A drone's landing leg comes off by hand; this part is its fixed half on the body. Datum: the top edge of a vertical pad, 26 mm wide.
- Pad: M4 threads 15 and 27 mm down on the centre line; 4 mm dowels 13.5 mm down, 8.5 mm to each side, 5 mm proud.
- The leg's axis leans 21° outward and meets the pad's plane 9.9 mm above the datum. Distances along it from there:
- The leg's plug, 17.9 mm in diameter, ends at 59.3 mm, its shoulder at 81.3 mm. A slot 3.1 mm wide and 4.5 mm deep across its end, level and parallel to the pad, must stop it turning.
- A collar with an M26 × 1 thread pulls the plug home; its upper edge reaches 67 mm, where a 26 × 2 mm O-ring must be squeezed.
- Landing: 216 N upward, 113 mm outboard of the pad.
- 120 a year.

Nearly everything here is round about the leg's axis, so the socket is turned from 6061. One slanted flat, milled at 21° on an angle plate, then fits it to the pad.

The M26 nose has an 18 mm bore for the plug. Above it the body widens to 32 mm, and that shoulder leaves the O-ring 1.6 mm of its 2 mm, so its squeeze keeps the collar from shaking loose. A 3 mm pin pressed across the bore enters the plug's slot and keeps the leg in line.

The landing load makes 216 × 0.113 = 24 N m at the pad and pulls the lower screw with about 1 kN, well within an M4. The screws sit in deep 7.6 mm bores, 8 mm from the flat, and the dowels take the shear. At the shoulder the thread's core sees about 18 MPa.

The part in CadQuery (millimetres):

```python
"""Leg socket. The origin lies on the leg's axis at its foot, 315.3 mm down that axis from the pad's plane; z runs up the leg."""

import math

import cadquery as cq

DOWEL_D = 3
DECK_Z = 297
LEG_PAD_Y = 72
LEG_SCREW_Z = (-15, -27)
LEG_DOWELS = [(-8.5, -13.5), (8.5, -13.5)]
LEG_DOWEL_D = 4
LEG_DOWEL_OUT = 5
SKID_Y = 185
SKID_SLEEVE_D = 25
SPLAY = 21
SKID_Z = SKID_SLEEVE_D / 2
LEG_MOUTH = 234
LEG_SHOULDER = 250
LEG_TOP = 300
LEG_SOCKET_D = 32
LEG_THREAD = 26
PLUG_D = 18
PLUG_TOP = 256
KEY_AT = 253.5
LEG_SCREW_SEAT = 8
LEG_SOCKET_OUT = [(LEG_THREAD - 1.6, LEG_MOUTH), (LEG_THREAD, LEG_MOUTH + 0.8), (LEG_THREAD, LEG_SHOULDER), (LEG_SOCKET_D - 1, LEG_SHOULDER),
                  (LEG_SOCKET_D, LEG_SHOULDER + 0.5), (LEG_SOCKET_D, LEG_TOP - 2), (LEG_SOCKET_D - 4, LEG_TOP)]
LEG_SOCKET_IN = [(PLUG_D + 1, LEG_MOUTH), (PLUG_D, LEG_MOUTH + 0.5), (PLUG_D, PLUG_TOP + 4), (0, PLUG_TOP + 4)]
CLEAR = {2: 2.4, 2.5: 2.9, 3: 3.4, 4: 4.5}

# At the leg's foot, z up the leg's axis, y away from the body.
leg_frame = cq.Location((0, SKID_Y, SKID_Z), (1, 0, 0), SPLAY)
LEG_FLAT = leg_frame.inverse * cq.Location((0, LEG_PAD_Y, DECK_Z))  # the middle of the pad's top edge, as the leg socket sees it

# The pad's plane: y runs up the pad, the normal points into the socket.
splay = math.radians(SPLAY)
flat = cq.Plane(origin=LEG_FLAT.toTuple()[0], xDir=(-1, 0, 0), normal=(0, math.cos(splay), -math.sin(splay)))


def holes(points, d, depth, start=0):
    """Cutters for round holes square to the pad."""
    return cq.Workplane(flat).workplane(offset=start).pushPoints(points).circle(d / 2).extrude(depth)


# (diameter, height): the outside, then the bore
profile = [*LEG_SOCKET_OUT, (0, LEG_TOP), *reversed(LEG_SOCKET_IN)]
screws = [(0, z) for z in LEG_SCREW_Z]

result = (
    cq.Workplane("XZ")
    .polyline([(d / 2, z) for d, z in profile])
    .close()
    .revolve(360, (0, 0), (0, 1))
    .cut(cq.Workplane(flat).rect(60, 120).extrude(-30))
    .cut(holes(screws, CLEAR[4], LEG_SCREW_SEAT))
    .cut(holes(screws, 7.6, 40, start=LEG_SCREW_SEAT))
    .cut(holes(LEG_DOWELS, LEG_DOWEL_D + 0.02, LEG_DOWEL_OUT + 1.5))
    .cut(cq.Workplane("YZ").center(0, KEY_AT).circle((DOWEL_D - 0.02) / 2).extrude(LEG_SOCKET_D, both=True))
)
```
